The rear suspension bracket of a rover stands upright on the end of the frame, and a pair of side plates, of which this is the right one, must stop it from tilting when both rear wheels push with 1.84 kN in all at the ground, 360 mm below the frame's centre line. Measured forward from the bracket's back and up from that line, the frame has a cross member from 0 to 30 mm, then a lengthwise member 30 mm wide up to 240 mm, both 60 mm high; four 9 mm holes for the plates' bolts run across the lengthwise member, 60 and 169 mm forward and 15 mm above and below the line; the bracket has four 6.6 mm holes for this plate, 21 mm to the right of the lengthwise member's middle and 80, 96, 154 and 170 mm up. Behind the bracket, 125 mm up and midway between the two plates, sits a nut on a 37 mm washer that reaches 29 mm forward; one plate is needed a year.

The plate has to reach over the cross member, from the side of the lengthwise member to the back of the bracket. That gives a cranked shape, milled from 12 mm 6061-T6 plate: a foot 60 mm high and an upright 55 mm deep. It clears the cross member's faces by 3 mm and its rounded corner by about 2 mm, so it seats on the bracket and not on the frame.

The neck beside the cross member is the weakest place, 37.7 mm wide. If the two plates took all the load there, each would carry 0.92 kN × 405 mm = 373 N m, or about 131 MPa; the alloy yields at about 275 MPa.

Four M8 bolts clamp the foot, in two pairs 109 mm apart. Four M6 threads in the back edge take the bracket's screws. The plates stand only 30 mm apart, less than the washer, so the inner face has a relief 4.5 mm deep round the nut. Two 30 mm holes lighten the foot.

CAD program (CadQuery, mm):

```python
"""Right cheek, the right one of the two side plates.

x runs rearward from the rear pair of bolts, and the bracket's back lies at x = 60; y runs up from the frame's centre line; +z points to the other plate.
"""

import math
import cadquery as cq

SIDES = (-1, 1)
BEAM_Z = 485
PITCH = {3: 0.5, 4: 0.7, 5: 0.8, 6: 1, 8: 1.25, 10: 1.5, 12: 1.5, 15: 1, 20: 1.5}  # ISO 261; fine from M12 on
CLEAR = {3: 3.4, 4: 4.5, 5: 5.5, 6: 6.6, 8: 9}  # ISO 273
DRILL_POINT = 140
CHEEK_T, CHEEK_W, CHEEK_TOP, CHEEK_GAP, CHEEK_RELIEF = 12, 55, 540, 3, (32, 42, 4.5)  # two cheeks take the rear wheels' thrust from the bracket into the frame
CHEEK_BOLT_X, CHEEK_SCREW_Z, CHEEK_HOLE, CHEEK_HOLE_X = (416, 525), (29, 45), 30, (448, 488)
BAR = 30
FRAME_REAR = 585
BASE_Z = 360


def outline(*corners):
    """A plate through corners (u, v) or (u, v, radius)."""
    plate = cq.Workplane("XY").polyline([c[:2] for c in corners]).close().extrude(CHEEK_T / 2, both=True)
    for u, v, size in (c for c in corners if len(c) > 2):
        plate = plate.edges("|Z").edges(cq.selectors.NearestToPointSelector((u, v, 0))).fillet(size)
    return plate


def tapped(m, depth):
    """Cutter for a blind thread along -x, drilled two pitches deeper."""
    r = (m - PITCH[m]) / 2
    bottom = depth + 2 * PITCH[m]
    point = r / math.tan(math.radians(DRILL_POINT / 2))
    return (
        cq.Workplane("XY")
        .polyline([(0, 0), (0, m / 2), (-depth, m / 2), (-depth, r), (-bottom, r), (-bottom - point, 0)])
        .close()
        .revolve(360, (0, 0, 0), (1, 0, 0))
    )


def cheek_relief():
    """Room for the centre pin's nut and washer."""
    return (
        cq.Workplane("XY", origin=(back, BEAM_Z - BASE_Z, CHEEK_T / 2 - CHEEK_RELIEF[2]))
        .rect(2 * CHEEK_RELIEF[0], CHEEK_RELIEF[1])
        .extrude(CHEEK_RELIEF[2])
        .edges("|Z")
        .fillet(6)
    )


ROWS = (-BAR / 2, BAR / 2)

front, back, top = CHEEK_BOLT_X[0] - CHEEK_BOLT_X[1] - 12, FRAME_REAR - CHEEK_BOLT_X[1], CHEEK_TOP - BASE_Z
notch, breast = back - BAR - CHEEK_GAP, back - CHEEK_W

piece = outline((front, -BAR, 4), (notch, -BAR, 4), (notch, BAR + CHEEK_GAP, 7), (back, BAR + CHEEK_GAP), (back, top), (notch, top, 4), (breast, top - 40, 20),
                (breast, 2 * BAR, 20), (breast - BAR, BAR, 20), (front, BAR, 4))
piece = piece.cut(cheek_relief())
piece = (
    piece.faces(">Z").workplane(origin=(0, 0, 0))
    .pushPoints([(x - CHEEK_BOLT_X[1], y) for x in CHEEK_BOLT_X for y in ROWS])
    .hole(CLEAR[8])
    .faces(">Z").workplane(origin=(0, 0, 0))
    .pushPoints([(x - CHEEK_BOLT_X[1], 0) for x in CHEEK_HOLE_X])
    .hole(CHEEK_HOLE)
)
screw = tapped(6, 16)
for s in SIDES:
    for z in CHEEK_SCREW_Z:
        piece = piece.cut(screw.translate((back, BEAM_Z - BASE_Z + s * z, 0)))

result = piece
```
